Two of these grip 1.75 mm filament in each feeder, so 600,000 a year. Take the wheel's rear face as datum.

The filament's centre passes 6.7 mm in front of it, 7.6 mm from the wheel's axis. The pinch is 70 N, which also leans the two axles apart by 0.05 mm in all; the feed is 25 N per wheel. The teeth should bite 0.08 mm into hard filament.

The wheel turns on two ball bearings, 4 × 8 × 3, on a screw with an 8.2 mm shoulder. Leave 0.3 mm of end float. The screw's head is 7 mm across and starts behind the wheel's front end.

A plastic gear, 4.5 mm wide with a 9.97 mm bore, is pressed on from the rear and passes 0.17 N·m. In front of the gear there is room for 14.9 mm in diameter, and for 10 mm of length from the datum.

Sharp small teeth that bite plastic all day need a hard skin on a tough core: 16MnCr5, turned from bar, hobbed, case-hardened and nickel plated.

The grip ring has 45 teeth of module 0.3 and a groove of 1 mm radius, so the filament is held from the sides too. Its floor is 13.66 mm across: 2 × (7.6 + 0.08) + 0.05 − 1.75. The tooth roots lie at 12.75 mm; the collar behind is 12 mm and the nose 11 mm, so the hob runs clear of both.

Both bearings seat against a land 1.9 mm wide. That makes a stack of 7.9 mm, which leaves the 0.3 mm of float on the shoulder, and it puts the front bearing right under the groove. Both seats are ground after hardening, to 8.02 mm for bonding.

The gear's hub is 10 mm across, knurled, and ends at the collar. An 8.6 mm recess in the front clears the screw's head.

The part in CadQuery (millimetres):

```python
"""Drive wheel. Knurled hub for the wheel gear, a grip ring with a toothed groove, and a bearing seat from each end. Z = 0 is the rear face; the front lies toward -Z."""

from math import acos, cos, degrees, pi, radians, sin, tan
import cadquery as cq


def polar(radius, angle):
    return radius * cos(radians(angle)), radius * sin(radians(angle))


HUB_D = 10
WHEEL_X = 7.6
BEARING = (4, 8, 3)
SEAT_BORE = BEARING[1] + 0.02  # for retaining compound: a press fit would take the play out of so thin a bearing
WHEEL_Z, FILAMENT_Z = -0.4, -7.1
WHEEL_H, SPUR_W, STEP_D, STEP_W, RING_W, NOSE_D, HEAD_ROOM = 9.6, 4.5, 12, 0.6, 2.8, 11, 8.6
LAND_D, LAND_W = 7.2, 1.9  # both bearings seat on this land in the bore, and the front one lies under the groove
SEAT_L = 2 * BEARING[2] + LAND_W
GRIP_MODULE, GRIP_TEETH, GRIP_BACKLASH = 0.3, 45, 0.15
GRIP_D = GRIP_MODULE * (GRIP_TEETH + 2)
FILAMENT_D, BITE, GROOVE_R = 1.75, 0.08, 1  # the pinch presses the teeth of each groove so far into hard filament
LEAN = 0.05  # the pinch leans the wheels apart; the grooves are so much larger, to keep the sprung wheel's post off its stop on hard filament
GROOVE_D = 2 * (WHEEL_X + BITE) + LEAN - FILAMENT_D
GROOVE_Z = FILAMENT_Z - WHEEL_Z
CHAMFER = 0.2


def toothed(module, teeth, backlash, shift=0, gullet=0):
    """Spur gear outline, 20 degree involute, one tooth on +X. A gullet rounds each root, from so far above it to so far below."""
    pitch, alpha = module * teeth / 2, radians(20)
    base, root, tip = pitch * cos(alpha), pitch - (1.25 - shift) * module, pitch + (1 + shift) * module
    thickness = module * (pi / 2 + 2 * shift * tan(alpha)) - backlash

    def flank(radius, side, turn):
        roll = acos(min(1, base / radius))
        half = thickness / (2 * pitch) + tan(alpha) - alpha - tan(roll) + roll
        return polar(radius, turn + side * degrees(half))

    step, foot = 360 / teeth, root + gullet
    middle = (foot + tip) / 2
    outline = cq.Workplane("XY").moveTo(*flank(foot, -1, 0))
    for turn in (k * step for k in range(teeth)):
        outline = (
            outline
            .threePointArc(flank(middle, -1, turn), flank(tip, -1, turn))
            .threePointArc(polar(tip, turn), flank(tip, 1, turn))
            .threePointArc(flank(middle, 1, turn), flank(foot, 1, turn))
            .threePointArc(polar(root - gullet, turn + step / 2), flank(foot, -1, turn + step))
        )
    return outline.close()


ring_start, seat, land = -SPUR_W - STEP_W, SEAT_BORE / 2, -BEARING[2]
ring_end = ring_start - RING_W

wheel = (
    cq.Workplane("XZ")
    .polyline([
        (seat, -CHAMFER), (seat + CHAMFER, 0), (HUB_D / 2 - CHAMFER, 0), (HUB_D / 2, -CHAMFER),
        (HUB_D / 2, -SPUR_W), (STEP_D / 2, -SPUR_W), (STEP_D / 2, ring_start),
        (GRIP_D / 2, ring_start), (GRIP_D / 2, ring_end), (NOSE_D / 2, ring_end), (NOSE_D / 2, -WHEEL_H),
        (HEAD_ROOM / 2, -WHEEL_H), (HEAD_ROOM / 2, -SEAT_L - 0.3), (seat, -SEAT_L), (seat, land - LAND_W),
        (LAND_D / 2, land - LAND_W), (LAND_D / 2, land), (seat, land),
    ])
    .close()
    .revolve(360, (0, 0, 0), (0, 1, 0))
)

groove = (
    cq.Workplane("XZ")
    .moveTo(GROOVE_D / 2 + GROOVE_R, GROOVE_Z)
    .circle(GROOVE_R)
    .revolve(360, (0, 0, 0), (0, 1, 0))
)

tooth_gaps = (
    cq.Workplane("XY")
    .circle(GRIP_D)
    .extrude(-RING_W)
    .cut(toothed(GRIP_MODULE, GRIP_TEETH, GRIP_BACKLASH).extrude(-RING_W))
    .translate((0, 0, ring_start))
)

result = wheel.cut(groove).cut(tooth_gaps)
```
